A gear motor closes a robot's claw through one pair of spur gears, and this is the gear on the motor: it passes 1.6 N·m at 280 rpm, either way, to a 64-tooth wheel of module 1 (20°) on an axis 48 mm away. Measured from the motor's face, the 6 mm shaft is 21 long and has a 0.5 mm flat from 4 mm on; the wheel's teeth lie at 6 to 13, the housing's floor ends at 5, and a cover begins at 22. A second wheel, 66 mm across and on the first one's axis, turns at 14 to 21, and a hole in the housing's side gives a hex key access at 17; the gears are greased, and 60 sets are built a year.

Centres of 48 mm and a 64-tooth wheel leave 32 teeth, so the pair halves the speed. The tooth force is 1.6 / 0.016 = 100 N, which bends teeth 7 mm wide with about 40 MPa. I turn the blank from 42CrMo4, hob it and broach the bore.

The torque goes through the shaft's flat, which the bore copies. The flat is 3.3 mm wide, so its force acts about 1.1 mm off centre and reaches 1.45 kN. The gear covers 15 mm of the flat, of which the set screw's hole takes 4; over the other 11 that averages 79 MPa, which steel bears and soft aluminium would not for long.

For that length the gear has a hub, which runs on to 21 mm. It is 16 mm across; the second wheel's teeth come to 48 − 33 = 15 mm from this axis, so 7 mm stay free. An M4 set screw in the hub, at 17 mm where the key reaches it, only keeps the gear from creeping off.

The part in build123d (millimetres):

```python
"""Claw pinion. z = 0 is its toothed end, 6 mm from the motor's face; z points away from the motor."""

import math
from functools import cache
from build123d import *

def polar(r, angle, about=(0, 0)):
    return (about[0] + r * math.cos(math.radians(angle)), about[1] + r * math.sin(math.radians(angle)))


BACKLASH = 0.1
CLAW_MODULE = 1
CLAW_TEETH = (32, 64)
CLAW_FACE = 7
MESH_STEP = 360 / sum(CLAW_TEETH)  # motors on these steps have their pinions' set screws toward the side wall
CLAW_MOTORS = {"Roll": dict(angle=43.5 * MESH_STEP, d=32, length=104, shaft=8, screw=78), "Grip": dict(angle=53.5 * MESH_STEP, d=26, length=80, shaft=6, screw=85)}
MOTOR_FLAT = 0.5


def outline(*corners):
    """A face through (x, y) corners; a third number rounds that corner."""
    points, ends = [Vector(c[0], c[1]) for c in corners], []
    for k, corner in enumerate(corners):
        here, r = points[k], corner[2] if len(corner) > 2 else 0
        back, on = (points[k - 1] - here).normalized(), (points[(k + 1) % len(points)] - here).normalized()
        half = math.radians(back.get_angle(on)) / 2
        ends.append([here + back * (r / math.tan(half)), here + (back + on).normalized() * (r / math.sin(half) - r), here + on * (r / math.tan(half))] if r else [here])
    return closed(ends)


def closed(runs):
    """A face from points and three-point arcs in turn, joined by straight lines."""
    edges = []
    for before, run in zip([runs[-1], *runs], runs):
        if (Vector(before[-1]) - Vector(run[0])).length > 1e-6:
            edges.append(Edge.make_line(before[-1], run[0]))
        if len(run) == 3:
            edges.append(Edge.make_three_point_arc(*run))
    face = Face(Wire(edges))
    return face if face.normal_at().Z > 0 else -face


def rect(x0, y0, x1, y1, r=0):
    return outline((x0, y0, r), (x1, y0, r), (x1, y1, r), (x0, y1, r))


def disc(d, at=(0, 0)):
    return Face(Wire.make_circle(d / 2, Plane((*at, 0))))


def involute_teeth(module, teeth, backlash=BACKLASH, above=1, below=1.25):
    """20 degree teeth, the first on +X."""
    pitch = module * teeth / 2
    base, root, tip = pitch * math.cos(math.radians(20)), pitch - below * module, pitch + above * module
    unrolled = lambda r: math.tan(math.acos(base / r)) - math.acos(base / r)
    half = lambda r: math.degrees((math.pi / 2 - backlash) / teeth + unrolled(pitch) - unrolled(max(r, base)))
    low, runs = max(base, root), []
    flank = (low, (low + tip) / 2, tip)
    for k in range(teeth):
        at = k * 360 / teeth
        runs += [[polar(root, at - half(root))], [polar(r, at - half(r)) for r in flank], [polar(r, at + half(r)) for r in flank[::-1]], [polar(root, at + half(root))]]
    return closed(runs)


FRONT_VIEW = Plane((0, 0, 0), (1, 0, 0), (0, -1, 0))  # sketch in (x, z)


def pad(sketch, start, end, along="Z", mode=Mode.ADD):
    """Extrudes a sketch between two levels: drawn in (x, y) along Z, (y, z) along X, (x, z) along Y."""
    plane, low = {"Z": (Plane.XY, min(start, end)), "X": (Plane.YZ, min(start, end)), "Y": (FRONT_VIEW, -max(start, end))}[along]
    extrude(plane.offset(low) * sketch, amount=abs(end - start), dir=plane.z_dir, mode=mode)


def pocket(sketch, start, end, along="Z"):
    pad(sketch, start, end, along, Mode.SUBTRACT)


def spots(points, level, out="+Z"):
    """Places on a face that looks toward out; the points are drawn as for pad."""
    sign, axis = int(out[0] + "1"), "XYZ".index(out[1])
    normal = [sign * (k == axis) for k in range(3)]
    return [Plane((*p[:axis], level, *p[axis:]), (0, 1, 0) if axis == 0 else (1, 0, 0), normal).location for p in points]


def drilled(places, d, depth):
    with Locations(*places):
        Cylinder(d / 2, depth, align=(Align.CENTER, Align.CENTER, Align.MAX), mode=Mode.SUBTRACT)


def tapped(places, size, depth):
    drilled(places, size, depth)


def spur_gear(module, teeth, face, bore, hub=None, cut=True):
    """Teeth from z = 0 to face, or the blank for them; hub: diameter, from, to."""
    pad(involute_teeth(module, teeth) if cut else disc(module * (teeth + 2)), 0, face)
    if hub:
        pad(disc(hub[0]), *hub[1:])
    pocket(disc(bore), -30, 30)


def flatted_bore(d):
    return (disc(d + 0.02) - rect(d / 2 - MOTOR_FLAT + 0.01, -d, d, d)).face()


def claw_pinion(which, cut):
    """The flat in its bore carries the torque; the set screw only keeps it on."""
    d = CLAW_MOTORS[which]["shaft"]
    spur_gear(CLAW_MODULE, CLAW_TEETH[0], CLAW_FACE, d - 2 * MOTOR_FLAT - 0.1, (16, 0, 15), cut)
    if cut:
        pocket(flatted_bore(d), -15, 15)
    tapped(spots([(0, 11)], 8, "+X"), 4, 8)


@cache
def make_claw_pinion(cut=True):
    with BuildPart() as pinion:
        claw_pinion("Grip", cut)
    return pinion.part


result = make_claw_pinion()
```
